- One a year: the driving pulley of a robot's steering belt, hung under a servo whose shaft points down.
- Datum: the lower face of the servo's round horn, z up.
- Horn: 20 mm across, 2.5 thick, four M3 threads on a 14 mm circle, and a centre screw whose 5.7 mm head stands 1.65 below the face.
- Belt: 2.073 mm pitch, 7.94 wide, teeth 0.45 high, centred at z = -0.6. It drives pulleys of 18 teeth, which must turn three times the servo's angle.
- The servo comes down from above with the pulley already on it, into the slack belt.
- Room: radius 19 mm, from z = -12.4, over a screw head on the deck below, to z = 4.3, where the servo's mounting screws end; its case is at z = 4.9.
- Torque: 0.6 N m at stall.

Three times 18 teeth is 54, which makes the pulley 35.1 mm across the tips. At stall the belt pulls 0.6 N m / 17.8 mm = 34 N.

The belt runs almost level with the horn's face, so the horn has to sink into the pulley. A recess of 20.1 mm, 3.6 mm deep, centres it. Four M3 × 10 screws come up from below through 7.6 mm of pulley and fill the horn's threads. A 7 mm hole in the middle clears the centre screw's head.

The pulley meets the belt blind, from above. So the toothed part, 8.4 mm high, has a skirt of 2.8 mm under it with a 2.5 mm chamfer. This cone opens the slack belt, and the grooves run on into the top 1 mm of the skirt, so the teeth find their places.

Acetal is light and mills cleanly. The grooves are 1.2 mm rounds, within reach of a small drill. For a single piece that avoids a special tooth cutter.

The part in CadQuery (millimetres):

```python
"""Servo pulley. z = 0 is the lower end of the toothed part, 4.8 mm below the horn's face; z is up.

BELT_Z, PULLEY_Z and HORN_FACE are heights above the ground the robot stands on.
"""

import math
import cadquery as cq

M3_CLEAR = 3.4
BREAK = 0.3  # lead-in on the rim of the horn's recess


def polar(radius, angle, centre=(0, 0)):
    return centre[0] + radius * math.cos(math.radians(angle)), centre[1] + radius * math.sin(math.radians(angle))


BELT_PITCH = 0.0816 * 25.4
BELT_WEB = 0.5
BELT_Z = 122.5
SERVO_TEETH = 54
GROOVE_D = 1.2
GROOVE_DEPTH = 0.7
PULLEY_W = 8.4
PULLEY_Z = BELT_Z - PULLEY_W / 2
HORN_D = 20
HORN_PCD = 14
HORN_FACE = 123.1
HORN_SCREWS = [polar(HORN_PCD / 2, 45 + 90 * k) for k in range(4)]
HORN_PLAY, HORN_SCREW_ROOM = 0.1, 7
SKIRT_H, SKIRT_CHAMFER = 2.8, 2.5  # the cone under the servo pulley leads it into the slack belt


def pitch_radius(teeth):
    return teeth * BELT_PITCH / math.tau


def tip_radius(teeth):
    return pitch_radius(teeth) - BELT_WEB / 2


def groove_radius(teeth):
    return tip_radius(teeth) - GROOVE_DEPTH + GROOVE_D / 2


grooves = (
    cq.Workplane("XY", origin=(0, 0, -SKIRT_H))
    .polarArray(groove_radius(SERVO_TEETH), 0, 360, SERVO_TEETH)
    .circle(GROOVE_D / 2)
    .extrude(SKIRT_H + PULLEY_W)
)

pulley = (
    cq.Workplane("XY", origin=(0, 0, -SKIRT_H))
    .circle(tip_radius(SERVO_TEETH))
    .extrude(SKIRT_H + PULLEY_W)
    .faces("<Z")
    .edges()
    .chamfer(SKIRT_CHAMFER)
    .cut(grooves)
    .faces(">Z")
    .workplane(origin=(0, 0, PULLEY_W))
    .cboreHole(HORN_SCREW_ROOM, HORN_D + HORN_PLAY, PULLEY_Z + PULLEY_W - HORN_FACE)
    .pushPoints(HORN_SCREWS)
    .hole(M3_CLEAR)
    .faces(">Z")
    .edges(cq.selectors.NearestToPointSelector((0, 0, PULLEY_W)))
    .chamfer(BREAK)
)

result = pulley
```
